The base of a mobile camera robot houses two mains power supplies under its deck. They need a carrier that comes out downwards with them for service.

Positions are (x, y) in mm from the base's centre.

- Carrier's supports: two channels along y, with M4 nuts in their lower flanges at x = ±122 and y = −230, 0 and 230. The channels' outer faces are at x = ±141.
- Side beams: inner faces at y = ±266.7.
- Large supply: 1.95 kg, 127 × 295 mm, centred at (0, −110), M4 threads underneath on 90 × 240 mm.
- Small supply: 0.48 kg, 97 × 159 mm, centred at (30, 180), M4 threads on 66 × 120 mm.
- Both supplies give off heat, and the carrier must be earthed by an M4 stud near (−80, 50).
- One carrier per machine, 100 a year.

A flat sheet meets all of this, since the supports and both supplies' feet lie in parallel planes. I choose 5052-H32, 2.28 mm thick, laser cut and left bare: it spreads the supplies' heat and gives the earth stud clean metal. It weighs under 0.9 kg; steel would weigh about 2.5.

The size is 270 × 522 mm, which leaves about 6 mm to each side beam and stays inside the channels. Under the large supply, 19 N across a 244 mm span gives about 4.5 MPa and 0.3 mm of sag, so no folded edges are needed.

All fourteen screw holes are 4.5 mm, for M4 with some play. The screws go in from below, so six of them release the tray with both supplies on it. A 4 mm hole at (−80, 50) takes a self-clinching stud, clear of both cases. The corners have a 5 mm radius.

CAD program (build123d, mm):

```python
"""Supply tray."""

import math
from dataclasses import dataclass
from build123d import *

GAUGE_13 = 2.28
STUD_HOLE = 4
TRAY_X, TRAY_Y = 270, 522
FOOT_BOLT_X = 122
CLEARANCE = {2.5: 2.9, 3: 3.4, 4: 4.5, 5: 5.5, 6: 6.6, 8: 9, 10: 11}
UP = (0, 0, 1)
BOTH = (-1, 1)


def corners(dx, dy, z, x=0, y=0):
    return [(x + i * dx / 2, y + j * dy / 2, z) for i in BOTH for j in BOTH]


@dataclass
class Holes:
    """Like holes: their mouths, their direction, and the diameter and depth that are drilled."""

    places: list
    along: tuple
    d: float
    depth: float
    blind: bool = False
    tap: float = 0
    thread: float = 0
    counterbore: tuple = (0, 0)
    countersink: float = 0
    fit: bool = False

    def cutter(self):
        r = self.d / 2
        mouth = self.tap / 2 or r
        side = [(mouth, 0)]
        if self.counterbore[0]:
            side = [(self.counterbore[0] / 2, 0), (self.counterbore[0] / 2, self.counterbore[1]), (mouth, self.counterbore[1])]
        if self.countersink:
            side = [(self.countersink / 2, 0), (mouth, self.countersink / 2 - mouth)]
        if self.tap and self.blind:
            side += [(mouth, self.thread), (r, self.thread)]
        side.append((r if self.blind else mouth, self.depth))
        point = r / math.tan(math.radians(59)) if self.blind and self.d < 13 else 0
        outline = Wire.make_polygon([(x, 0, z) for x, z in [(0, 0), *side, (0, self.depth + point)]])
        return Solid.revolve(Face(outline), 360, Axis.Z)

    def seats(self, lift=0):
        """Where the heads of their screws bear."""
        way = Vector(self.along)
        return [Plane(Vector(p) + way * (self.counterbore[1] - lift), z_dir=-way).location for p in self.places]


def cleared(m, places, along, depth):
    return Holes(places, along, CLEARANCE[m], depth)


def drill(*sets):
    """Cuts sets of holes into the part that is being built."""
    for holes in sets:
        with Locations(*[Plane(p, z_dir=holes.along) for p in holes.places]):
            add(holes.cutter(), mode=Mode.SUBTRACT)


TRAY_SCREWS_Y = (-230, 0, 230)
DRIVE_SUPPLY_HOLES = (90, 240)
DRIVE_SUPPLY_Y = -110
LOGIC_SUPPLY_HOLES = (66, 120)
LOGIC_SUPPLY_Y = 180
TRAY_STUD = (-80, 50)
tray_screw_holes = cleared(4, [(s * FOOT_BOLT_X, y, 0) for s in BOTH for y in TRAY_SCREWS_Y], UP, GAUGE_13)
supply_screw_holes = cleared(4, corners(*DRIVE_SUPPLY_HOLES, 0, y=DRIVE_SUPPLY_Y) + corners(*LOGIC_SUPPLY_HOLES, 0, x=30, y=LOGIC_SUPPLY_Y), UP, GAUGE_13)
length = TRAY_X
width = TRAY_Y
thickness = GAUGE_13
corner = 5
holes = [tray_screw_holes, supply_screw_holes, Holes([(*TRAY_STUD, 0)], UP, STUD_HOLE, GAUGE_13)]

with BuildPart() as plate:
    with BuildSketch():
        RectangleRounded(length, width, corner)
    extrude(amount=thickness)
    drill(*holes)

result = plate.part
```
